- Seals the battery bay of a rover's equipment box against rain and splashed mud, and keeps the battery from rattling.
- It lies between the box's face and a flat door, both 36.5 wide and 181 high. Datum: the door's lower left corner, seen from inside the box. The face's own corner there is bevelled, 3 across and 18 up.
- The closed door stands 4 off the face, on two pillars 8 across, at 18.25 across and 6 and 175 up.
- The battery's flat side lies 1.4 behind the face. It covers 6 to 34 across and 12 to 166 up.
- The battery's two leads, 4.5 thick, leave downward through notches in the face's lower rim, at 24.4 and 31.6 across. The notches are 4.2 wide and open to the door, and the leads' middles lie 4 behind the face.
- It must stay on the door when the door is taken off.
- Two a year, plus spares.

One sheet can do both jobs if it covers the whole door instead of only the rim. I choose closed-cell EPDM foam, which doesn't soak up water, with an adhesive back that keeps it on the door.

The thickness follows from the two gaps. At the rim 6 mm is squeezed to 4, a third, which seals over small unevenness. Over the bay the foam reaches 2 behind the face. The battery lies 1.4 behind it, so the foam presses on it by 0.6.

At the leads' notches the foam alone doesn't seal. It presses on each lead by 0.25 at most, and leaves a gap about 1 wide and 1.2 deep on either side of it. So before the door is closed, each notch is filled over its lead with butyl putty, flush with the face, and the foam seals there as on the rest of the rim. Butyl sticks to EPDM and could pull the foam off the door, so a strip of thin polythene film lies over the putty. Both are renewed when the battery is changed, because its leads then come out of the notches. They are laid by hand, and the model shows only the foam.

The outline is the door's, 36.5 by 181, with corners of 4. The two holes are 7.7 across, 0.3 less than the pillars, so that the foam closes round them.

Cutting flat sheet on a laser needs no tool, and a spare comes from the same file.

The model, in FreeCAD:

```python
"""Box gasket. Closed-cell foam on the door: it shuts the battery's bay and holds the battery. Its frame has x across the box and y up, from a point 38 to the right of the datum; z = 0 lies on the door."""

import FreeCAD as App
import Part
from FreeCAD import Vector

BOX_W = 76
BOX_H = 181
BOX_END = 12
COVER_SCREWS = [(18, z) for z in (BOX_END / 2, BOX_H - BOX_END / 2)]
PARTITION, PARTITION_T = -4, 2.5
DOOR_W = BOX_W / 2 + PARTITION + PARTITION_T
DOOR_SCREWS = [((DOOR_W - BOX_W) / 2, z) for _, z in COVER_SCREWS]
GASKET_T = 6  # too thin to fill the leads' notches, which get butyl putty under polythene film
PILLAR_D = 8
GRIP = 0.3  # the holes are this much narrower than the pillars
GASKET_HOLE, FOAM_R = PILLAR_D - GRIP, 4

gasket = Part.makeBox(DOOR_W, BOX_H, GASKET_T, Vector(-BOX_W / 2, 0, 0))
corners = [e for e in gasket.Edges if e.BoundBox.ZLength > GASKET_T / 2]
gasket = gasket.makeFillet(FOAM_R, corners)
for x, y in DOOR_SCREWS:
    gasket = gasket.cut(Part.makeCylinder(GASKET_HOLE / 2, GASKET_T + 2, Vector(x, y, -1)))

result = gasket
Part.show(result)
```
